Inside a drone's nose, 0.2 kg of electronics needs a shelf, 100 a year. Origin in the fuselage's middle, nose toward −y, z = 0 where the units stand.

Behind is a flat bulkhead at y −108 with M3 threads at x ±44, z −15. In front, the nose cover's M3 screws come in sideways at x ±62, y −207, z −10, and hold the shelf's front end up.

All units take M3 screws from below: a flight controller at x ±16, y −157 and −205; two radio modules at x ±40, each with holes at x ±40, y −163 and −201; and two posts at x ±60, y −170 for the top cover, which weighs 0.13 kg with its camera. Fourteen leads must pass up through the shelf just ahead of the bulkhead.

The nose leaves ±84 mm at y −180 and ±68 at −215, and ends at −225. Hard landings triple the weight.

The load is slight, 10 N at most with the top cover, so the shelf can be thin sheet if its edges are turned. I take 1.5 mm 5052-H32, which bends to an inside radius of one thickness without cracking.

At the back a flange, 112 mm wide, turns down against the bulkhead and takes its two screws. It also stiffens the sheet behind the opening for the leads. That opening is 102 x 26 mm, with rounded corners, and leaves a strip of 14 mm at each side at its middle. Some leads pass within 3 mm of its edge, and a bare cut would chafe them in flight, so I line it all round with push-on nylon edging for 1.5 mm sheet, slotted to follow the corners. It takes 250 mm, trimmed until the ends meet, and goes on after anodising and before the leads. In front, two 12 mm tabs turn down with their outer faces at x ±62. M3 threads don't hold in 1.5 mm, so the tabs have 4.2 mm holes for clinch nuts.

The units need only 3.4 mm clearance holes. The outline narrows toward the front with the nose. One laser cut and three bends make it, and anodising keeps damp off.

The part in build123d (millimetres):

```python
"""Avionics shelf. Here z = 0 is the sheet's underside, 1.5 mm below the face that the units stand on.
The heights among the constants count from the ground, with that face at 533."""

from build123d import *

BAY_Y = 102
BULKHEAD_T = 6
FRAME_Y = BAY_Y + BULKHEAD_T
SHELF_SCREWS = [(x, 518) for x in (-44, 44)]
TAB_W = 12
SHELF_Z, SHELF_T, SHELF_X, SHELF_FRONT, SHELF_FLANGE = 533, 1.5, 65, -215, (112, 513)
SHELF_TAB_X, SHELF_TAB_Y, SHELF_TAB_Z, SHELF_TAB_END = 62, -207, 523, 517
SHELF_WINDOW_Y, SHELF_WINDOW = -132, (102, 26, 6)  # for the leads; push-on nylon edging covers its cut edge
POST_X = 60
POST_Y = -170
CONTROLLER_Y = -181
CONTROLLER_HOLES = [(x, y) for x in (-16, 16) for y in (-24, 24)]
MODULE_X = 40
MODULE_Y = -182
MODULE_HOLES = [(0, -19), (0, 19)]
SKIN_X = 100
CLEAR = {2.5: 2.9, 3: 3.4, 4: 4.5}
CLINCH_D = 4.2
CUT = Mode.SUBTRACT
SIDES = (1, -1)


def across(y):
    """Sketch plane for (x, z) sections at y; its normal points to -y."""
    return Plane.XZ.offset(-y)


def rod(at, way, d, length):
    return Solid.make_cylinder(d / 2, length, Plane(origin=at, z_dir=way))


def flange(reach, top, length, t, way):
    """Section of a 90 degree flange on a sheet whose underside is at 0: its outside at reach, its end at top. The inside radius is t."""
    base = (0, t) if way > 0 else (t, 0)
    with BuildSketch() as section:
        Polygon((reach - length, base[0]), (reach, base[0]), (reach, top), (reach - t, top), (reach - t, base[1]), (reach - length, base[1]), align=None)
        fillet(section.vertices().sort_by_distance((reach, base[0], 0))[0], 2 * t)
        fillet(section.vertices().sort_by_distance((reach - t, base[1], 0))[0], t)
    return section.sketch


SHELF_HOLES = ([(s * POST_X, POST_Y) for s in SIDES] + [(x, CONTROLLER_Y + y) for x, y in CONTROLLER_HOLES]
               + [(s * MODULE_X + x, MODULE_Y + y) for s in SIDES for x, y in MODULE_HOLES])
SHELF_HALF = [(SHELF_FLANGE[0] / 2, -FRAME_Y - 6), (SHELF_X, -FRAME_Y - 18), (SHELF_X, POST_Y - 8), (SHELF_TAB_X - 6, POST_Y - 18),
              (SHELF_TAB_X - 6, SHELF_TAB_Y + TAB_W / 2), (SHELF_TAB_X - 6, SHELF_TAB_Y - TAB_W / 2), (SHELF_TAB_X - 6, SHELF_FRONT)]


def shelf_outline():
    with BuildSketch() as plan:
        Polygon(*[(-x, y) for x, y in SHELF_HALF], *reversed(SHELF_HALF), align=None)
        with Locations((0, SHELF_WINDOW_Y)):
            RectangleRounded(*SHELF_WINDOW, mode=CUT)
        with Locations(*SHELF_HOLES):
            Circle(CLEAR[3] / 2, mode=CUT)
    return plan.sketch


under = SHELF_Z - SHELF_T
with BuildPart() as shelf:
    extrude(shelf_outline(), amount=SHELF_T)
    extrude(Plane.YZ * flange(-FRAME_Y, SHELF_FLANGE[1] - under, 7, SHELF_T, -1), amount=SHELF_FLANGE[0] / 2, both=True)
    tab = extrude(across(SHELF_TAB_Y) * flange(SHELF_TAB_X, SHELF_TAB_END - under, 7, SHELF_T, -1), amount=TAB_W / 2, both=True)
    mirror(tab, Plane.YZ)
    add(rod((-SKIN_X, SHELF_TAB_Y, SHELF_TAB_Z - under), (1, 0, 0), CLINCH_D, 2 * SKIN_X), mode=CUT)
    add([rod((x, -FRAME_Y, z - under), (0, -1, 0), CLEAR[3], 2) for x, z in SHELF_SCREWS], mode=CUT)

result = shelf.part
```
